This part closes the chamber of a sea water pump against 1.8 bar, and a rubber impeller 50.8 mm across rubs on its inner face, squeezed endwise by only 0.3 mm. It seats metal to metal on a bronze body with four M4 threads at 90° on a 64.6 mm circle, over an O-ring groove that reaches 57 mm across; the screw heads are 8 mm wide. The owner takes it off every season, and 2,000 are made a year.

Stiffness sets the thickness, because any bulge takes squeeze off the impeller's end. Treated as a disc held freely round the screw circle, 3 mm of phosphor bronze bulges about 0.04 mm at 1.8 bar. At 2 mm it would be about 0.15, half of the 0.3 mm squeeze.

The cover is laser cut from 1/8 in plate, tumbled, and ground on the face that the impeller rubs on. The outline has a rounded corner at each screw and four bowed edges between. At their waist the edges lie 30.5 mm from the centre, which covers the O-ring groove by 2 mm; the corners reach about 38 mm, past the screw heads.

The 4.5 mm holes are wider than the plate is thick, which suits the laser. They also leave the cover 0.25 mm of shift each way, harmless for a flat face.

The model, in CadQuery:

```python
"""Cover."""

import math

import cadquery as cq

screw_circle = 64.6
cover_t, cover_tip, cover_waist, cover_round = 3, 39, 30.5, 5
cover_hole = 4.5


def cover_outline():
    """Four bowed edges, with a corner at each screw."""
    waist = cover_waist * math.sqrt(0.5)
    return (
        cq.Workplane("XY")
        .moveTo(cover_tip, 0)
        .threePointArc((waist, waist), (0, cover_tip))
        .threePointArc((-waist, waist), (-cover_tip, 0))
        .threePointArc((-waist, -waist), (0, -cover_tip))
        .threePointArc((waist, -waist), (cover_tip, 0))
        .close()
    )


cover = (
    cover_outline()
    .extrude(cover_t)
    .edges("|Z")
    .fillet(cover_round)
    .faces(">Z")
    .workplane(origin=(0, 0, 0))
    .polarArray(screw_circle / 2, 0, 360, 4)
    .hole(cover_hole)
)

result = cover
```
